Each rotor of a heavy-lift drone sits at the end of a hollow arm. You design the arm between its two end fittings, 1,692 mm from end to end and at most 3 kg.

Datum: the root end. The root fitting has a spigot that reaches 40 mm into the arm, tapering from 223.5 mm to 220.9 mm across. The tip fitting laps 40 mm over the arm's outside, its bore tapering from 117.1 mm to 114.5 mm at the arm's end.

The rotor pulls with up to 870 N, on a line that meets the arm's axis 160 mm beyond the tip end and leans outward, 13° off square. Two 10 mm power leads and a thin signal lead run inside. On some arms a 4 mm cable must come out through the wall 1,327 mm from the root. Rain, snow, −20 °C. The yearly need is 72.

The fittings already describe a cone, and a cone suits the load, since bending grows toward the root. The arm is a laser-cut ring sector of 1 mm 5052 sheet, rolled and seam-welded. That needs no mould, and 5052 rolls and welds well.

It tapers from 226 mm to 114 mm outside, which leaves a 0.25 mm gap for glue at both fittings. Both ends are plain, with no holes in the joints. The weld bead would stand higher than the gap, so it must be ground flush over the last 40 mm, inside at the root and outside at the tip.

At the root the moment is 870 N × 1.80 m = 1.6 kNm. The section modulus is π × 112.5² × 1 = 39,800 mm³, so the stress is 40 MPa, below even annealed 5052 beside the seam. Fatigue of the seam is still to be tested.

One 10 mm hole lets the cable out, and every arm has it, so there is one part. The stress there is 30 MPa, about 90 MPa at the hole's edge. The arm weighs 2.4 kg.

The model, in CadQuery:

```python
"""Arm."""

import cadquery as cq

ARM_ROOT = 303
ARM_TIP = 1995
ARM_ROOT_R, ARM_TIP_R, ARM_WALL, ARM_SEAM = 113, 57, 1, 0.2
POD_AT = 1630
POD_HOLE = 10


def arm_radius(station):
    return ARM_ROOT_R + (ARM_TIP_R - ARM_ROOT_R) * (station - ARM_ROOT) / (ARM_TIP - ARM_ROOT)


# cable hole; where it faces down it also drains what seeps in at the tip, but the arm rises toward its tip, so water inboard of the hole runs to the root
arm_drain = (
    cq.Workplane("YZ", origin=(arm_radius(POD_AT) - 4, 0, POD_AT - ARM_ROOT))
    .circle(POD_HOLE / 2)
    .extrude(5)
)

length = ARM_TIP - ARM_ROOT

# the seam, welded shut
seam = cq.Workplane("XY").box(2 * ARM_ROOT_R, ARM_SEAM, length, centered=(False, True, False)).translate((-2 * ARM_ROOT_R, 0, 0))

result = (
    cq.Workplane("XZ")
    .polyline([
        (ARM_ROOT_R, 0),
        (ARM_TIP_R, length),
        (ARM_TIP_R - ARM_WALL, length),
        (ARM_ROOT_R - ARM_WALL, 0),
    ])
    .close()
    .revolve(360, (0, 0, 0), (0, 1, 0))
    .cut(seam)
    .cut(arm_drain)
)
```
